- A drone's aileron is moved by a pushrod underneath. This lever turns the rod's push into rotation.
- Datum: the hinge axis. The aileron's lower face is a plane 10.7 mm from it, rising 6.7° towards the trailing edge, which is 85 mm behind the hinge.
- A rib 3 mm thick backs the skin, in line with the pushrod.
- The rod's pin must sit 24 mm from the hinge axis, below it and 1.7 mm aft.
- Pin: 2 mm. The rod's fork has a 2.3 mm slot.
- Travel ±20°. A stalled servo gives 1.5 N m, so 63 N at the pin, both ways.
- Outdoors, -15 to 40 °C; free play would let the aileron flutter.
- One design for both wings; 200 a year.

The pin's place and the skin fix both ends; the shape between them is free. A thin upright blade on a flat foot puts material in the plane of the push.

The blade is 2 mm thick, for the 2.3 mm fork. It widens from the eye to about 22 mm at the foot, so bending stays low. The eye takes 63 N / ((6.4 - 2.05) × 2) = 7 MPa. The weakest section is higher up, as the blade leans aft: square across it at the foot's front end it is 10.5 mm wide, and the push passes 8.1 mm from its middle. 63 N × 8.1 mm / (2 × 10.5² / 6) = 14 MPa, and 2 MPa of direct load make it 16 MPa. With the aileron 20° up it is about 20 MPa, still under half of the 45 MPa or so that sintered PA12 bears.

The foot, 14 × 24 mm, is bonded to the skin over the rib. The pin is about 13 mm off the skin, so 63 N × 13 mm rocks the foot with 0.6 MPa at the ends of the glue. With the aileron 20° up the push passes 19 mm from the foot's middle, and 63 N × 19 mm makes it 0.9 MPa.

Sintering alone would leave a rough, loose eye. It is reamed to 2.05 mm in a jig, which holds the play to 0.05 mm. The piece is symmetric about its blade and fits either wing.

The part in build123d (millimetres):

```python
"""Aileron horn. Bonded under the surface, over a rib; its eye lies under the hinge."""

import math
from build123d import *

LOWER = -1
CUT = Mode.SUBTRACT
BOND = 0.1  # glue line
TRAILING = 0.7  # half thickness of a trailing edge
AILERON = dict(frame=Location((892, 149, 3.4), (-2.1, 0, 0)), span=635, sweep=2.6, nose=(11.6, 8.4), chord=(93, 65), tube=8, horn=176, lean=4, turn=0, edge=7, web=15.5)
ARM = 24
HORN_EYE = 2.05  # reamed


def aim(origin, z, x=None):
    return Location(Plane(origin, x_dir=x, z_dir=z))


def surface_side(surface, x, face, wall=0.0):
    """Round nose and flat side of a control surface at x."""
    t = x / surface["span"]
    nose, chord = (a + (b - a) * t for a, b in (surface["nose"], surface["chord"]))
    y, r = x * math.tan(math.radians(surface["sweep"])), nose - wall
    slope = math.asin((nose - TRAILING) / chord)
    shoulder = Vector(x, y + r * math.sin(slope), face * r * math.cos(slope))
    return [Edge.make_three_point_arc((x, y - r, 0), (x, y - r * math.sqrt(0.5), face * r * math.sqrt(0.5)), shoulder),
            Edge.make_line(shoulder, (x, y + chord, face * (TRAILING - wall)))]


def slab(place, wide, long, corner, start, end):
    """A rounded rectangle at a place, from start to end along its z."""
    with BuildPart() as part:
        with BuildSketch(Plane(place).offset(start)):
            RectangleRounded(wide, long, corner)
        extrude(amount=end - start)
    return part.part


def horn_eye(surface):
    return (Rot(surface["lean"], 0, 0) * Pos(0, 0, -ARM)).position


surface = AILERON

x = surface["horn"]
nose, side = surface_side(surface, x, LOWER, -BOND)
way = side % 0
foot = aim(side @ 0 - nose.arc_center, (0, way.Z, -way.Y), (-1, 0, 0))
eye = horn_eye(surface)
heel, toe = ((foot * Pos(0, y, 1)).position for y in (5, 27))
with BuildPart() as part:
    add(slab(foot * Pos(0, 16), 14, 24, 3, 0, 1.5))
    with BuildSketch(Plane.YZ):
        Polygon((heel.Y, heel.Z), (eye.Y - 2.5, eye.Z + 1), (eye.Y + 2, eye.Z - 2), (toe.Y, toe.Z), align=None)
        with Locations((eye.Y, eye.Z)):
            Circle(3.2)
            Circle(HORN_EYE / 2, mode=CUT)
    extrude(amount=1, both=True)

result = part.part
```
